- Job: join a servo motor's stator tube to its rear bearing shield, and lead the wires up to a connector plate.
- Datum: front face and motor axis; sizes run rearward.
- Stator tube: a 60.96 mm nose enters 23 mm, sealed by a 61 × 1 O-ring. The winding behind it is 46 mm across and needs room to 41 mm.
- Rear shield: flange face at 61.5 mm, with a 0.8 mm gasket before it. Its 58.96 mm spigot begins at 59 mm.
- Four M3 screws from each end, on a 53 mm circle, 30° above and below the horizontal. Front ones end at 50.5 mm, rear ones at 54.
- A 3 mm locating rod, 26.5 mm below the axis, ends at 51 mm.
- Connector plate: 56 mm square, centred at 31 mm, underside 42.4 mm above the axis on a 0.8 mm gasket; M4 screws on a 41 mm square.
- An earth lead needs an M3 thread in bare metal. The connector plate is earthed through its M4 screws, so their threads must be bare too.
- IP54; 1,000 a year.

The piece is a round tube with a flat-topped block, and its screw places run parallel to the axis. One extruded section in 6063-T6 gives all of that, including five inner bosses. A casting would need a dearer tool and the same turned seats.

The length is 60.7 mm. Turning leaves 65 mm collars at both ends and a 55 mm long block between them. The front bore is 61 mm, with the O-ring groove near its mouth. The bosses are bored away up to 45 mm, so that the winding passes. The 14 mm left takes M3 threads from both ends and the pressed rod.

On top, a 31 × 47 mm pocket, 4.6 mm deep, gives the leads and the earth screw room. A 36 × 20 mm window opens from it into the bore for the leads. The block top is 41.6 mm above the axis, which leaves 0.8 mm for the squeezed gasket. The outside is painted; the pocket floor stays bare for the earth contact, and the M3 and M4 threads are kept free of paint.

The part in FreeCAD (millimetres):

```python
"""Terminal housing. The motor axis is z, which runs rearward, and y points up; the front face lies at z = 154."""

import math
import FreeCAD as App
import Part
from FreeCAD import Vector

HOUSING_X = 154
REAR_SHIELD_X = 215.5
MOTOR_D = 65
EDGE = 0.3
PITCH = {2.5: 0.45, 3: 0.5, 4: 0.7, 5: 0.8}  # ISO 261 coarse
DOWEL_D = 3
DOWEL_TIGHT = DOWEL_D - 0.03
STACK_X, SHEET_T, SHEETS = 121, 0.5, 112
STACK_LENGTH = SHEETS * SHEET_T
STACK_END = STACK_X + STACK_LENGTH
STATOR_D = 58
TIE_CIRCLE = 53
TIE_ANGLES = (30, 150, 210, 330)
ROD_ANGLE = 270
TUBE_SPIGOT_D = 61
REAR_O_RING = (1, 0.75, 1.4, 3.6)  # cord; the groove's depth, width and distance from the mouth
BLOCK_X, BLOCK_W, BLOCK_TOP, BLOCK_R, BLOCK_BLEND = 185, 55, 41.6, 4, 8
CORNER_PILOT, CORNER_RUN_OUT, CORNER_WITNESS = 1, 25, 0.03  # of the cutter that rounds the block's corners
CORNER_PATH, CORNER_DEPTH = (BLOCK_W + CORNER_PILOT) / 2 + CORNER_WITNESS, BLOCK_R - CORNER_WITNESS
PLATE_SCREWS = 41
GASKET_FITTED = 0.8
PLATE_THREAD_DEPTH = 9.5
POCKET_W, POCKET_LENGTH, POCKET_R, POCKET_FLOOR = 31, 47, 6.5, 37
WINDOW_X, WINDOW_W, WINDOW_LENGTH, WINDOW_FOOT = 189, 20, 36, 22  # the leads' way up
CAVITY_D, BOSS_D, BOSS_BLEND, BOSS_X = 57.5, 6.2, 1.5, 199  # bosses for the tie screws, the rear screws and the rod, behind the winding head
EARTH_X, EARTH_Y, EARTH_DEPTH = 173.5, 17.5, 6.5  # on the pocket's floor, which is left bare
COVER_BORE, COVER_SPIGOT_H = 59, 2.5
HOUSING_END = REAR_SHIELD_X - GASKET_FITTED
HOUSING_RECESS_X = REAR_SHIELD_X - COVER_SPIGOT_H
HOUSING_LENGTH = HOUSING_END - HOUSING_X
INSIDE_BOSSES_D = TIE_CIRCLE - BOSS_D - 1  # clears the bosses


def polar(radius, angle):
    return Vector(radius * math.cos(math.radians(angle)), radius * math.sin(math.radians(angle)), 0)


def bolt_circle(diameter, angles):
    return [polar(diameter / 2, angle) for angle in angles]


def square(side):
    return [(x * side / 2, y * side / 2) for x, y in ((1, 1), (-1, 1), (-1, -1), (1, -1))]


def turned(points):
    """A turned piece about z, from its half section as (radius, z)."""
    corners = [Vector(r, 0, z) for r, z in points]
    face = Part.Face(Part.makePolygon(corners + corners[:1]))
    return face.revolve(Vector(0, 0, 0), Vector(0, 0, 1), 360)


def blend(centre, radius, start, end):
    """A fillet's arc about its centre."""
    way = (start - centre) + (end - centre)
    return Part.Arc(start, centre + way * (radius / way.Length), end)


def blind_hole(d, depth, mouth):
    """The room of a tapped hole down from its mouth, drilled three pitches deeper, at the core size."""
    core, drilled = d - PITCH[d], depth + 3 * PITCH[d]
    room = turned([(0, 0), (d / 2, 0), (d / 2, -depth), (core / 2, -depth), (core / 2, -drilled), (0, -drilled - 0.3 * core)])
    place = App.Placement(mouth, App.Rotation(Vector(1, 0, 0), -90))
    return room.transformed(place.toMatrix())


def housing_outline():
    """The outside of the extrusion: a tube with a block on top."""
    tube, side = MOTOR_D / 2, BLOCK_W / 2
    height = math.sqrt((tube + BLOCK_BLEND) ** 2 - (side + BLOCK_BLEND) ** 2)
    centre = Vector(side + BLOCK_BLEND, height, 0)
    on_side, on_tube = Vector(side, height, 0), centre * (tube / (tube + BLOCK_BLEND))
    way = (on_side - centre) + (on_tube - centre)
    right = [Vector(side, BLOCK_TOP, 0), on_side, centre + way * (BLOCK_BLEND / way.Length), on_tube]
    left = [Vector(-p.x, p.y, 0) for p in right]
    curves = [
        Part.LineSegment(left[0], right[0]),
        Part.LineSegment(right[0], right[1]),
        Part.Arc(right[1], right[2], right[3]),
        Part.Arc(right[3], Vector(0, -tube, 0), left[3]),
        Part.Arc(left[3], left[2], left[1]),
        Part.LineSegment(left[1], left[0]),
    ]
    return Part.Face(Part.Wire([c.toShape() for c in curves]))


def housing_hollow():
    """The inside of the extrusion, with five bosses"""
    cavity, boss, circle = CAVITY_D / 2, BOSS_D / 2, TIE_CIRCLE / 2
    inner, apart = cavity - BOSS_BLEND, boss + BOSS_BLEND
    # The angle at the axis between a boss and the centre of its blend
    turn = math.degrees(math.acos((inner ** 2 + circle ** 2 - apart ** 2) / (2 * inner * circle)))
    angles = sorted(TIE_ANGLES + (ROD_ANGLE,))
    curves = []
    for angle, following in zip(angles, angles[1:] + [angles[0] + 360]):
        middle = polar(circle, angle)
        before, after = polar(inner, angle - turn), polar(inner, angle + turn)
        start = middle + (before - middle) * (boss / apart)
        end = middle + (after - middle) * (boss / apart)
        curves += [
            blend(before, BOSS_BLEND, polar(cavity, angle - turn), start),
            Part.Arc(start, polar(circle - boss, angle), end),
            blend(after, BOSS_BLEND, end, polar(cavity, angle + turn)),
            Part.Arc(polar(cavity, angle + turn), polar(cavity, (angle + following) / 2), polar(cavity, following - turn)),
        ]
    return Part.Face(Part.Wire([c.toShape() for c in curves]))


def corner_relief():
    """What rounds an upright corner of the block: z is out of the end face, and it runs out at y = 0."""
    reach = BLOCK_R + CORNER_PILOT / 2
    foot, top = Vector(reach - BLOCK_R, 0, 0), Vector(reach, 0, BLOCK_R)
    bend = Vector(reach - BLOCK_R * math.sqrt(0.5), 0, BLOCK_R * math.sqrt(0.5))
    rest = Part.makePolygon([top, Vector(reach, 0, BLOCK_R + 1), Vector(0, 0, BLOCK_R + 1), Vector(0, 0, 0), foot])
    half = Part.Face(Part.Wire([Part.Arc(foot, bend, top).toShape()] + rest.Edges))
    run_out = half.revolve(Vector(0, 0, 0), Vector(0, 0, -1), 180)
    straight = half.extrude(Vector(0, BLOCK_TOP, 0))
    return run_out.multiFuse([straight, straight.mirror(Vector(0, 0, 0), Vector(1, 0, 0))]).removeSplitter()


ends = ((BLOCK_X - BLOCK_W / 2, -1), (BLOCK_X + BLOCK_W / 2, 1))

housing = turned([
    (0, HOUSING_X), (MOTOR_D / 2 - EDGE, HOUSING_X), (MOTOR_D / 2, HOUSING_X + EDGE),
    (MOTOR_D / 2, HOUSING_END - EDGE), (MOTOR_D / 2 - EDGE, HOUSING_END), (0, HOUSING_END),
])
block = housing_outline().extrude(Vector(0, 0, BLOCK_W))
block.translate(Vector(0, 0, BLOCK_X - BLOCK_W / 2))
housing = housing.fuse(block).removeSplitter()

hollow = housing_hollow().extrude(Vector(0, 0, HOUSING_LENGTH))
hollow.translate(Vector(0, 0, HOUSING_X))
housing = housing.cut(hollow)

# seats for the motor tube and the rear shield
seats = turned([
    (0, HOUSING_END),
    (COVER_BORE / 2 + EDGE, HOUSING_END),
    (COVER_BORE / 2, HOUSING_END - EDGE),
    (COVER_BORE / 2, HOUSING_RECESS_X),
    (INSIDE_BOSSES_D / 2, HOUSING_RECESS_X),
    (INSIDE_BOSSES_D / 2, BOSS_X),
    ((STATOR_D + 0.5) / 2, BOSS_X),
    ((STATOR_D + 0.5) / 2, STACK_END + 0.5),
    (TUBE_SPIGOT_D / 2, STACK_END + 0.5),
    (TUBE_SPIGOT_D / 2, HOUSING_X + EDGE),
    (TUBE_SPIGOT_D / 2 + EDGE, HOUSING_X),
    (0, HOUSING_X),
])
housing = housing.cut(seats)

_, groove_depth, groove_width, groove_start = REAR_O_RING
housing = housing.cut(Part.makeCylinder(TUBE_SPIGOT_D / 2 + groove_depth, groove_width, Vector(0, 0, HOUSING_X + groove_start)))

# The block's round corners run out above the collars
relief = corner_relief()
for x, way in ends:
    for side in (-1, 1):
        place = App.Placement(
            Vector(side * CORNER_PATH, CORNER_RUN_OUT, x - way * CORNER_DEPTH),
            App.Rotation(Vector(0, 1, 0), 90 - 90 * way),
        )
        housing = housing.cut(relief.transformed(place.toMatrix()))

pocket = Part.makeBox(
    POCKET_LENGTH, BLOCK_TOP - POCKET_FLOOR, POCKET_W,
    Vector(-POCKET_LENGTH / 2, POCKET_FLOOR, BLOCK_X - POCKET_W / 2),
)
uprights = [e for e in pocket.Edges if abs(e.Vertexes[0].Y - e.Vertexes[1].Y) > 1]
housing = housing.cut(pocket.makeFillet(POCKET_R, uprights))

reach, flat = WINDOW_LENGTH / 2, (WINDOW_LENGTH - WINDOW_W) / 2
front, rear = WINDOW_X - WINDOW_W / 2, WINDOW_X + WINDOW_W / 2
slot = [
    Part.LineSegment(Vector(-flat, WINDOW_FOOT, front), Vector(flat, WINDOW_FOOT, front)),
    Part.Arc(Vector(flat, WINDOW_FOOT, front), Vector(reach, WINDOW_FOOT, WINDOW_X), Vector(flat, WINDOW_FOOT, rear)),
    Part.LineSegment(Vector(flat, WINDOW_FOOT, rear), Vector(-flat, WINDOW_FOOT, rear)),
    Part.Arc(Vector(-flat, WINDOW_FOOT, rear), Vector(-reach, WINDOW_FOOT, WINDOW_X), Vector(-flat, WINDOW_FOOT, front)),
]
window = Part.Face(Part.Wire([c.toShape() for c in slot])).extrude(Vector(0, BLOCK_TOP - WINDOW_FOOT, 0))
housing = housing.cut(window)

for spot in bolt_circle(TIE_CIRCLE, TIE_ANGLES):  # M3 through, for a screw from each end
    housing = housing.cut(Part.makeCylinder(1.5, HOUSING_LENGTH, spot + Vector(0, 0, HOUSING_X)))
for spot in bolt_circle(TIE_CIRCLE, [ROD_ANGLE]):
    housing = housing.cut(Part.makeCylinder(DOWEL_TIGHT / 2, HOUSING_LENGTH, spot + Vector(0, 0, HOUSING_X)))
for x, y in square(PLATE_SCREWS):
    housing = housing.cut(blind_hole(4, PLATE_THREAD_DEPTH, Vector(y, BLOCK_TOP, BLOCK_X + x)))
housing = housing.cut(blind_hole(3, EARTH_DEPTH, Vector(EARTH_Y, POCKET_FLOOR, EARTH_X)))

result = housing.removeSplitter()
Part.show(result)
```
